Four posts in each crystal puller carry the heaters and feed them with current, up to 3,000 A and about 35 kg per post, which makes 800 posts a year. Each stands on a water-cooled copper electrode, whose 86 mm collar is the datum and whose M36 x 4 stud rises 50 mm above it; the heater's foot rests on the post at 280 mm and is held by an M36 x 4 bolt that reaches 50 mm down into it. On its way up the post passes through a 110 mm hole in an earthed tray and must not touch it, in argon at 20 mbar and beside heaters at up to 1,600 °C.

The post has to conduct, carry and stand the heat of the heater at its upper end. Graphite does all three, and it is turned dry from rod.

A diameter of 90 mm covers the whole electrode collar and still leaves 10 mm of gap all round in the earthed tray. At the threaded ends, where the section is smallest, 3,000 A flow through 5,340 mm², or 0.56 A/mm². On the collar's contact ring, 86 mm outside and 36 mm inside, it is 0.63 A/mm².

Both ends have the same M36 x 4 thread, so the post can be fitted either way up. The sockets are 65 mm deep for 50 mm of stud or bolt. The 15 mm to spare lets the end faces close before a thread bottoms, and it is those faces that pass the current. Between the sockets 150 mm stays solid.

The part in build123d (millimetres):

```python
"""Heater post."""

from build123d import *

FLOOR_Z = 2075  # furnace floor
CENTRE = ((0, 0),)
INSULATOR_T = 10
ELECTRODE_Z, ELECTRODE_COLLAR, STUD_D = FLOOR_Z + INSULATOR_T, 25, 36
POST_D = 90
POST_SOCKET = 65
POST_Z = ELECTRODE_Z + ELECTRODE_COLLAR
HEATER_FOOT_Z = 2390


def prism(sketch, a, b, axis="Z", mode=Mode.ADD):
    """Extrudes a sketch from a to b along an axis. It is drawn in (y, z) for X, (x, z) for Y and (x, y) for Z."""
    plane = {"X": Plane.YZ.offset(a), "Y": Plane.XZ.offset(-b), "Z": Plane.XY.offset(a)}[axis]
    extrude(plane * sketch, b - a, dir=plane.z_dir, mode=mode)


def boss(d, a, b, at=CENTRE, axis="Z", mode=Mode.ADD):
    with BuildSketch(mode=Mode.PRIVATE) as sketch:
        with Locations(*at):
            Circle(d / 2)
    prism(sketch.sketch, a, b, axis, mode)


def bore(d, a, b, at=CENTRE, axis="Z"):
    boss(d, a, b, at, axis, Mode.SUBTRACT)


height = HEATER_FOOT_Z - POST_Z
with BuildPart() as part:
    boss(POST_D, 0, height)
    bore(STUD_D, 0, POST_SOCKET)
    bore(STUD_D, height - POST_SOCKET, height)

result = part.part
```
